Each wheel of a light towed machine turns on its own stub axle, fixed under a flat-bottomed steel tank.

Datum: the tyre's middle plane, outward positive.

- Tank: its underside is 14 mm above the wheel's axis, and its end is at −82 mm.
- Hub bearings: taper rollers, bore 25.4 mm. The inner one's back face is at −49, the outer one's outer face at +45.
- Grease seal: runs on 31.75 mm, from −57 to −51.
- Retention: 3 mm washer and a 1 in-14 castle nut, 9.5 mm high below its slots and 17 mm overall, with 4.2 mm slots.
- Load: 670 N at rest, taken as 2 kN over bumps, at the tyre's middle.
- Wet roads and mud.
- Two a machine, 4,000 a year.

Everything outboard of the tank follows the bought hub, so the free choices are the steel and the way the spindle is held. S355 welds well without preheat at this size, and the piece is turned from bar.

The shank is 28 mm thick, so it touches the tank's underside when the axis is 14 mm below. It runs from −220 to −82, which gives 138 mm of weld on each side. Beside the tank it bears 2,000 × 82 / 2,155 = 76 MPa in bending.

A 31.75 mm collar follows, which carries the seal and gives the inner bearing its shoulder at −49. The journal is 25.38 mm, 0.02 under the bearings' bore, so that they slide on. It bears 61 MPa at the shoulder. The thread starts at +45, and a 4 mm cross hole at +60 lines up with the nut's slots for a split pin. Journal and thread are turned on a centre, which keeps the bearing seats true to each other.

The part in FreeCAD (millimetres):

```python
"""Spindle."""

import FreeCAD as App
import Part
from FreeCAD import Vector

TANK_L = 700
TRACK = 864
JOURNAL = 25.4
SHANK_D = 28
COLLAR_D = 31.75
INNER_BEARING = -49
COTTER_AT = 60
SPINDLE_END = 67
SPINDLE_ROOT, COLLAR_AT = -220, (TANK_L - TRACK) / 2
SPINDLE_OUT = [(SHANK_D - 2, SPINDLE_ROOT), (SHANK_D, SPINDLE_ROOT + 1), (SHANK_D, COLLAR_AT), (COLLAR_D, COLLAR_AT), (COLLAR_D, INNER_BEARING - 0.5), (COLLAR_D - 1, INNER_BEARING),
               (JOURNAL - 0.02, INNER_BEARING), (JOURNAL - 0.02, SPINDLE_END - 1.5), (JOURNAL - 3, SPINDLE_END)]


points = [Vector(0, 0, SPINDLE_ROOT)] + [Vector(d / 2, 0, z) for d, z in SPINDLE_OUT] + [Vector(0, 0, SPINDLE_END)]
profile = Part.Face(Part.makePolygon(points + [points[0]]))
spindle = profile.revolve(Vector(0, 0, 0), Vector(0, 0, 1), 360)

cotter_hole = Part.makeCylinder(2, 2 * JOURNAL, Vector(0, -JOURNAL, COTTER_AT), Vector(0, 1, 0))

result = spindle.cut(cotter_hole)
Part.show(result)
```
